- Reinforces the riveted end of a calf strap on a leg brace.
- Strap: webbing 38 mm wide and 2 mm thick. It ends 13 mm beyond the rivet's centre, with its corners rounded to 12 mm.
- One 6 mm rivet goes through, under an 18 mm washer that lies on this part.
- Pull at the rivet: up to 165 N, away from the strap's end, repeated at every step. It comes from 100 N·m at the ankle, held by the strap's two ends 304 mm above it.
- The part is sewn to the strap before riveting.
- Worn against trousers; four a year.

A second layer of the same webbing halves the pressure at the rivet: 165 / (6.2 × 4) = 6.7 MPa instead of 13. That matters because the pull repeats with every step and would slowly stretch a single layer's hole.

The patch takes the strap's own width, 38 mm, and the same 12 mm corners, so the two edges lie together and nothing catches on clothing. It is 36 mm long. 13 mm of that lies beyond the rivet, level with the strap's end, and 23 mm ahead of it. The washer covers 9 mm of those 23, which leaves 14 mm for a row of stitches.

All four corners are alike, so it has no wrong face. It is cut flat from webbing with sealed edges and a 6.2 mm hole.

The model, in FreeCAD:

```python
"""Strap patch."""

import FreeCAD as App
import Part
from FreeCAD import Vector

LARGE_RIVET_HOLE = 6.2
WEB_T = 2
CALF_STRAP_W = 38
CALF_STRAP_END = 13
CALF_STRAP_END_R = 12
PATCH_L = 36  # doubles the calf strap under its rivet

plate = Part.makeBox(PATCH_L, CALF_STRAP_W, WEB_T, Vector(CALF_STRAP_END - PATCH_L, -CALF_STRAP_W / 2, 0))
corners = [e for e in plate.Edges if e.BoundBox.ZLength > WEB_T / 2]
plate = plate.makeFillet(CALF_STRAP_END_R, corners)

hole = Part.makeCylinder(LARGE_RIVET_HOLE / 2, WEB_T + 2, Vector(0, 0, -1))

result = plate.cut(hole)
Part.show(result)
```
